- The piece on a robot's side door that an electric lock catches, so that nobody opens the door while the machine is switched on.
- Datum: inner face of the door's frame, a 12.7 mm square steel tube with a 2 mm wall.
- The lock's front is 2 mm further in. Its slot is 24 mm wide, 9 high and 21 deep.
- The lock's bolt needs a window 9 mm wide and 7 long, with its middle 10 mm inside the lock's front.
- The lock holds 1,000 N, and this piece must hold as much.
- The door can hang a few millimetres off, up or down.
- Two to a machine, 200 a year.

Pulling at the locked door loads the strip beyond the window and the two strands beside it. I laser-cut the tongue from 3.04 mm S235, which can be welded straight to the frame tube.

It is 18 mm wide, so each strand is 4.5 mm: 1,000 / (2 x 4.5 x 3.04) = 37 MPa. Beyond the window 5.5 mm remain. As a simple beam over 9 mm that strip sees about 150 MPa, still below yield, and its fixed ends make the true figure lower.

The length is 21 mm. It crosses the 2 mm gap and enters the slot by 19, short of the bottom, with the window's middle 12 mm from the weld.

A thicker tongue would be stronger but harder to hit. At 3 mm it has 3 mm of play above, below and at each side, and its front corners are rounded to 5 mm to lead it in. It is powder-coated with the door frame.

The part in build123d (millimetres):

```python
"""Lock tongue."""

from build123d import *

T30 = 3.04


def outline(corners):
    """Sketch of a polygon; a third number rounds that corner."""
    points = [c[:2] for c in corners]
    clockwise = sum(a[0] * b[1] - a[1] * b[0] for a, b in zip(points, points[1:] + points[:1])) < 0
    with BuildSketch() as sketch:
        Polygon(*(points[::-1] if clockwise else points), align=None)
        for x, y, radius in (c for c in corners if len(c) == 3):
            fillet(sketch.vertices().sort_by_distance((x, y, 0))[0], radius)
    return sketch.sketch


def oblong(width, height, radius=0, at=(0, 0)):
    """Sketch of a rectangle with round corners."""
    with BuildSketch() as sketch:
        with Locations(at):
            RectangleRounded(width, height, radius) if radius else Rectangle(width, height)
    return sketch.sketch


def along_z(sketch, z0, z1, mode=Mode.ADD):
    """Extrudes an (x, y) sketch in the piece that is being built."""
    extrude(Plane.XY.offset(z0) * sketch, amount=z1 - z0, dir=(0, 0, 1), mode=mode)


CUT = Mode.SUBTRACT


def plate(shape, t, *openings):
    """A flat piece on z = 0."""
    with BuildPart() as flat:
        along_z(shape, 0, t)
        for opening in openings:
            along_z(opening, 0, t, CUT)
    return flat.part


result = plate(outline([(-9, 0), (9, 0), (9, 21, 5), (-9, 21, 5)]), T30, oblong(9, 7, 1, (0, 12)))
```
